Please draw the lower front cover of a toy's control box, 20,000 a year. Datum: centre of the seam with the rear half; x across, y up, z forward, mm.

- Rear half: 70 x 90, corners 5, with a tongue 67.9 x 87.9, 1.4 high.
- Cell hatch, in the rear half's underside: two tongues, 12 wide, reach 1.4 past the seam at x ±11, y -42.6 to -44. This cover holds them.
- Hood above: joint from y 7 at z 0 to y 0 at the flush face, z 19.5.
- Board face at z 7.6. Screws, 2.2, stand 6.3 out of it at (±28.8, -39.2) and (±27.5, -9).
- Round plugs, 7.7 x 8.5 deep: x ±7.5 and ±22.5 at y -20, and (-22.5, -35). All have a 1.6 groove on top; a second lies at 225° on motor plugs (x -7.5, 22.5) and at 0° on the others. They mustn't be swapped.
- Pins, 3 x 8 at 2.54, round (0, -34.5).
- Button, 8.4, flange 3.5 behind the face: (22.5, -35).
- Charging socket: mouth at x 34, y -26.5, z 4.6; lamp at y -15.

Children push plugs into this cover all day, so its ports have to guide them and take the knocks. Each port is a tube of 7.6 mm bore, 9 mm deep, with a wall of about 1.2 mm. The plug is a light press fit. Two ribs, 1.2 mm wide and 0.6 mm high, match the grooves of its own kind of plug and block the other kind. A small pip in the face marks the top rib.

Four bosses reach back to the board and clamp it when the screws come in from behind. Their 1.8 mm pilot holes are 8.6 mm deep, more than the 6.3 mm of screw.

A window shows the pins, with a notch over each column. The button's hole is 8.9 mm and has a collar behind the wall, on which its flange stops. The side wall has openings for the charging socket and lamp.

The cover is an ABS moulding with 2 mm walls, and a rebate 1.5 mm deep takes the tongues of the rear half and of the cell hatch. The cavity cores the ports, and one slide the side openings.

The model, in CadQuery:

```python
"""Box front. The lower front: five round ports, the window of the pin header and the power button."""

import math
import cadquery as cq

DRAFT = 0.6
PILOT = 1.8
PILOT_DEEP = 8.6
BOSS_D = 5.2
BOX_WIDE = 70
BOX_HIGH = 90
BOX_CORNER = 5
BOX_FRONT = 19.5
BOX_WALL = 2
BOX_EDGE = 2
HOOD_RISE = 7                   # the hood's joint climbs this much from the face to the seam
PORT_D, PORT_PITCH, PORT_Y, PORT_DEEP = 7.6, 15, -20, 9
PORTS = [((k - 1.5) * PORT_PITCH, PORT_Y) for k in range(4)] + [(-1.5 * PORT_PITCH, PORT_Y - PORT_PITCH)]
HEADER_Y, HEADER_COLUMNS, PIN_PITCH = -34.5, 8, 2.54
POWER_AT = (1.5 * PORT_PITCH, PORT_Y - PORT_PITCH)
POWER_D = 8.4
CHARGE_Y, LAMP_Y, CHARGE_Z = -26.5, -15, 4.6
CHARGE_MOUTH = 1                # the charging socket's mouth lies so deep; a mated micro-B plug has 1.4 of bare shell
PORT_KEY = (1.2, 0.7)           # the ribs in a port
SENSOR_KEYS, MOTOR_KEYS, MOTOR_PORTS = (90, 0), (90, 225), (1, 3)   # where they stand, so that a plug fits one way, and only its own kind of port
BOARD = 1.6
CARRIER_Z = 6
CARRIER_SCREWS = [(way * x, y) for way in (-1, 1) for x, y in ((28.8, -39.2), (27.5, -9))]
UP = (0, 0, 1)
DOWN = (0, 0, -1)
EAST = (1, 0, 0)


def posts(points, z, way, d, high):
    """Drafted bosses (or cored holes) that narrow from d at the points."""
    cone = cq.Solid.makeCone(
        d / 2, d / 2 - high * math.tan(math.radians(DRAFT)), high, cq.Vector(0, 0, 0), cq.Vector(*way)
    )
    return (
        cq.Workplane("XY", origin=(0, 0, z))
        .pushPoints(points)
        .eachpoint(lambda at: cone.moved(at), useLocalCoordinates=True)
    )


def block(wide, long, z, high, corner=0, at=(0, 0)):
    """A drafted pad or pocket that narrows from its rectangle at z; a negative height runs downward."""
    outline = cq.Sketch().rect(wide, long)
    if corner:
        outline = outline.vertices().fillet(corner)
    plane = cq.Plane((*at, z), EAST, UP if high > 0 else DOWN)
    return cq.Workplane(plane).placeSketch(outline).extrude(abs(high), taper=DRAFT)


def shell(wide, high, corner, deep, wall, edge):
    """An open tray that rises from the seam at z = 0."""
    return (
        block(wide, high, 0, deep, corner)
        .faces(">Z").edges().fillet(edge)
        .cut(block(wide - 2 * wall, high - 2 * wall, 0, deep - wall, corner - wall))
    )


def seam_rebate(wide, high, corner, wall):
    return block(wide - wall + 0.1, high - wall + 0.1, 0, 1.5, corner - wall / 2)


BOX_OUTLINE = (BOX_WIDE, BOX_HIGH, BOX_CORNER)
BOX_INSIDE = BOX_FRONT - BOX_WALL
CARRIER_FACE = CARRIER_Z + BOARD


def front_part():
    """The front shell below the hood's sloping joint."""
    hood_joint = cq.Plane((0, -0.1, BOX_FRONT), EAST, (0, BOX_FRONT, HOOD_RISE))
    return (
        shell(*BOX_OUTLINE, BOX_FRONT, BOX_WALL, BOX_EDGE)
        .cut(seam_rebate(*BOX_OUTLINE, BOX_WALL))
        .cut(cq.Workplane(hood_joint).rect(200, 200).extrude(100))
    )


def charge_openings():
    """The micro-USB charging port and its lamp, in the side wall at +x; a straight plug goes in once the toy's track wheel beside it is pulled off."""
    outline = (
        cq.Sketch()
        .push([(CHARGE_Y, 0)]).rect(8.6, 3.4)
        .reset().vertices().fillet(1)
        .reset().push([(LAMP_Y, 0)]).circle(1.6)
    )
    return (
        cq.Workplane("YZ", origin=(BOX_WIDE / 2, 0, CHARGE_Z))
        .placeSketch(outline)
        .extrude(-BOX_WALL - 0.3)
    )


part = (
    front_part()
    .union(posts(PORTS, BOX_INSIDE, DOWN, PORT_D + 2.4, PORT_DEEP - BOX_WALL))
    .union(posts([POWER_AT], BOX_INSIDE, DOWN, POWER_D + 2.8, 1.5))
    .union(block(4.4, 4.4, BOX_INSIDE, BOX_WALL - PORT_DEEP, at=(CARRIER_SCREWS[0][0] + 2, CARRIER_SCREWS[0][1] + 1.4)))    # ties a boss to its port
    # bosses from the floor, with pilot holes
    .union(posts(CARRIER_SCREWS, BOX_INSIDE + 0.3, DOWN, BOSS_D, BOX_INSIDE + 0.3 - CARRIER_FACE))
    .cut(posts(CARRIER_SCREWS, CARRIER_FACE, UP, PILOT, PILOT_DEEP))
    .cut(posts(PORTS, BOX_FRONT, DOWN, PORT_D, PORT_DEEP))
    .cut(posts([POWER_AT], BOX_FRONT, DOWN, POWER_D + 0.5, BOX_WALL + 1.5))
    .cut(cq.Workplane(obj=cq.Solid.makeCone(
        POWER_D / 2 + 0.2, POWER_D / 2 + 0.7, 0.4, cq.Vector(*POWER_AT, BOX_FRONT - 0.4), cq.Vector(*UP)
    )))
    .cut(block(HEADER_COLUMNS * PIN_PITCH + 1, 3 * PIN_PITCH + 1, BOX_FRONT, -BOX_WALL, at=(0, HEADER_Y)))
)
for k in range(HEADER_COLUMNS):     # a notch over each column, for the tab of a servo plug
    part = part.cut(block(1.2, 2, BOX_FRONT, -BOX_WALL, at=((k - (HEADER_COLUMNS - 1) / 2) * PIN_PITCH, HEADER_Y + 1.5 * PIN_PITCH + 0.5)))
part = part.cut(block(2.2, 8.6, 0, CHARGE_Z, at=(BOX_WIDE / 2 - CHARGE_MOUTH - 1, CHARGE_Y)))    # passes the charging socket's mouth

port_key = block(2 * PORT_KEY[1], PORT_KEY[0], BOX_FRONT - PORT_DEEP, PORT_DEEP - 3, at=(PORT_D / 2, 0))
for k, (x, y) in enumerate(PORTS):      # the keys, and a pip that shows where the first one is
    for angle in MOTOR_KEYS if k in MOTOR_PORTS else SENSOR_KEYS:
        part = part.union(port_key.rotate((0, 0, 0), (0, 0, 1), angle).translate((x, y, 0)))
    part = part.cut(block(1.6, 1.6, BOX_FRONT, -0.4, at=(x, y + PORT_D / 2 + 1.5)))

result = part.cut(charge_openings())
```
